There's a hole in the top of our drone's battery pack, under its latch, and it needs closing from inside so that grit and fingernails stay off the lithium cells.

The hole is 14 mm wide. Measured from its front edge, it runs back past the inner face of the pack's tail wall, which is 20.6 mm away. The lid's inner face is flat ABS for more than 10 mm ahead of the hole. Near the tail, locating lips leave 18.6 mm of width, centred on the hole. A circuit board's top edge stands 0.4 mm below the lid, and the cells below may swell, so height is precious. The latch moves above the hole and doesn't touch this part. It's fitted by hand before the pack is welded shut. We build 100,000 packs a year.

With 0.4 mm over the circuit board, a moulded cover is out. Self-adhesive polycarbonate film, 0.25 mm thick, leaves 0.15 mm there. It's stiff enough to span 14 mm and tough enough for a fingernail.

The patch is 18 mm wide. That gives 2 mm of glued edge on each side of the hole and fits between the lips with 0.3 mm a side. It is 28.5 mm long and ends 0.1 mm short of the tail wall, so there is almost no gap where the hole has no edge to stick to. The other 8 mm lies ahead of the hole and gives the main glued area.

Corners have a 1 mm radius, so they don't lift. The shape is a plain die-cut rectangle, but it can't be glued all over: in the hole the glue would lie bare and gather grit under the latch. So an area 14 mm wide and 20.5 mm long, centred in the width and running to the tail end, has no glue: the supplier cuts it out of the glue layer before that goes on the film. The outline stays the same, so the model gives the area as a note. The patch now has a front and a tail end as well as a glued face, and the fitter can tell the tail end by its dry middle.

Its place matters too. If it sits more than 0.1 mm too far back, it gets caught in the weld between lid and case. Nobody can hold that by eye, so the lid lies in a jig with a stop for the patch's tail end.

The model, in FreeCAD:

```python
"""Lid patch. Film that shuts the hole under the latch.

The origin is the middle of its lower face, and +y points to the tail.
The hole's front edge lies at y = -6.25; the face at z = 0.25 is glued to the lid,
but has no glue in the hole: from x = -7 to 7, and from y = -6.25 to the tail end at 14.25.
"""

import FreeCAD as App
import Part
from FreeCAD import Vector

PAD_R = 1
LID_PATCH_SIZE = (18, 28.5, 0.25)


def tile(size, r):
    """A plate that stands on z = 0."""
    plate = Part.makeBox(*size, Vector(-size[0] / 2, -size[1] / 2, 0))
    upright = [e for e in plate.Edges if abs(e.CenterOfMass.z - size[2] / 2) < 1e-6]
    return plate.makeFillet(r, upright)


size = LID_PATCH_SIZE
r = PAD_R

result = tile(size, r)
Part.show(result)
```
